This is the moving column of a torch lifter: it hangs under a slider, leaves the housing through its floor and carries the torch holder, over a stroke of 200 mm. At the bottom of the stroke its top is 35 mm above the housing's underside; there is 52 mm free from side to side between two rubber stops, and 38 mm behind and 58 mm ahead of the axis, while a 16 mm ball screw comes down that axis and reaches 130 mm below the column's top when it is fully raised. M6x80 screws come down from the slider with 66 mm of grip, the holder has an M16 stud 24 mm long, and the lift's peak force of 1.8 kN can act 170 mm ahead of the axis; 240 a year, in dust and spatter.

The length follows from the stroke: 35 mm inside, 200 mm of travel and 15 mm still showing below the floor when raised make 250 mm. The section is 70 by 50 mm, the long side toward the torch. The peak load gives 1,800 × 0.17 = 306 N m, or about 8 MPa, so aluminium 6061 is ample and keeps the moving mass low.

The column is sawn from round-edged bar, whose smooth sides and 3 mm corners suit a wiper at the floor. Both ends are faced square, since they set the torch upright.

A 20 mm bore, 140 mm deep, swallows the screw with 10 mm to spare. Round it sit four M6 threads at 52 by 32 mm, and two 8 mm dowel seats that locate the joint, so the screws only clamp. The lower end is tapped M16, well clear of the bore.

The model, in OpenSCAD:

```openscad
// Ram. Its origin is on the screw's axis at the column's top, z up and x toward the torch; BOTTOM_ZS, SLIDER_LOW and SCREW_END are heights above the housing's underside.

$fn = 96;
eps = 0.01;

PITCH = [[6, 1], [16, 2]];
LEAD_IN = 0.5;
LIFT_STROKE = 200;
BOTTOM_ZS = [0, 15];
END_BUFFER = [30, 3]; // diameter and thickness of the rubber stops
BUSHING_PROUD = 17;
SLIDER_LOW = BOTTOM_ZS[1] + END_BUFFER[1] + BUSHING_PROUD;
SCREW_END = 105;
SCREW_WAY = 20;
RAM = [70, 50, 250];
RAM_R = 3;
RAM_SCREWS = [6, 80]; // diameter and length
RAM_DOWEL = [8, 20];
NECK_STUD = [16, 24];

// Revolves (radius, z) points about z.
module turn(points) {
    rotate_extrude() polygon(points);
}

// A tapped hole at the thread's outside diameter. It goes on as a drilled hole with its point.
module tapped(d, length) {
    r = d / 2;
    pitch = lookup(d, PITCH);
    thread = length + ceil(1.5 * pitch);
    drilled = thread + ceil(2 * pitch);
    core = r - pitch / 2;
    turn([
        [0, eps], [0, -drilled - 0.6 * core], [core, -drilled],
        [core, -thread], [r, -thread], [r, eps]
    ]);
}

// A flat-bottomed seat with a lead-in.
module seat(d, depth) {
    turn([
        [0, eps], [0, -depth], [d / 2, -depth], [d / 2, -LEAD_IN],
        [d / 2 + LEAD_IN, 0], [d / 2 + LEAD_IN, eps]
    ]);
}

module ram() {
    depth = SLIDER_LOW + LIFT_STROKE - SCREW_END + 10;
    difference() {
        translate([0, 0, -RAM[2]])
            linear_extrude(RAM[2])
                offset(r = RAM_R)
                    square([RAM[0] - 2 * RAM_R, RAM[1] - 2 * RAM_R], center = true);

        turn([
            [0, eps], [0, -depth - 0.3 * SCREW_WAY],
            [SCREW_WAY / 2, -depth], [SCREW_WAY / 2, eps]
        ]);

        for (x = [-26, 26], y = [-16, 16])
            translate([x, y, 66])
                tapped(RAM_SCREWS[0], RAM_SCREWS[1]);

        for (x = [-26, 26])
            translate([x, 0, 0])
                seat(RAM_DOWEL[0], RAM_DOWEL[1] / 2);

        translate([0, 0, -RAM[2]])
            rotate([180, 0, 0])
                tapped(NECK_STUD[0], NECK_STUD[1]);
    }
}

ram();
```
